A 5 mm wire bolt slides up and down on the outside of a trolley's mesh gate, and small guides must keep it upright and captive. The bolt's centre is 7.8 mm in front of the centre of a horizontal 3.2 mm rail, and a vertical 3.2 mm wire runs between them, 4.6 mm behind the bolt's centre; at one guide in three the rail is about 3 mm nearer and there is no vertical wire. The bolt hangs on some guides by its bend and lifts the 0.73 kg gate by others, two bolts sharing the weight; 48,000 guides are needed a year.

Lifting loads a guide with a few newtons: half the gate is 3.6 N. So the guide can be the smallest thing that bends and welds easily, a U of 2 mm S355 wire made from coil. At 48,000 a year a formed wire costs less handling than a drilled block.

The bend has a 4 mm centreline radius, which leaves a 6 mm wide eye and 0.5 mm of play round the bolt. That is enough for a plated bolt to fall freely in a coated eye.

The legs are straight and parallel, 9.4 mm long from the bend's centre. They pass either side of the vertical wire and reach right across the rail, so the staple lies on top of the rail and is resistance welded there at both legs. It is powder coated with the gate.

CAD program (CadQuery, mm):

```python
"""Staple."""

import cadquery as cq

FRAME_D = 6
BOLT_D = 5
STAPLE_D = 2
GRID_D = 3.2
PLAY = 0.5
SET_DOWN = 0.04
UPRIGHT_Y = (FRAME_D + GRID_D) / 2
RAIL_Y = UPRIGHT_Y - GRID_D + SET_DOWN
TRACK_Y = RAIL_Y - GRID_D + SET_DOWN
BOLT_Y = TRACK_Y - (GRID_D + BOLT_D) / 2 - PLAY
STAPLE_R = (BOLT_D + STAPLE_D) / 2 + PLAY  # two staples guide a bolt's long leg and one its short leg
STAPLE_LEG = RAIL_Y + GRID_D / 2 - BOLT_Y


def staple_path():
    return (
        cq.Workplane("XY")
        .moveTo(-STAPLE_R, STAPLE_LEG)
        .lineTo(-STAPLE_R, 0)
        .threePointArc((0, -STAPLE_R), (STAPLE_R, 0))
        .lineTo(STAPLE_R, STAPLE_LEG)
    )


path = staple_path()
d = STAPLE_D

stock = (
    cq.Workplane("XZ", origin=(-STAPLE_R, STAPLE_LEG, 0))
    .circle(d / 2)
    .sweep(path)
)

result = stock
```
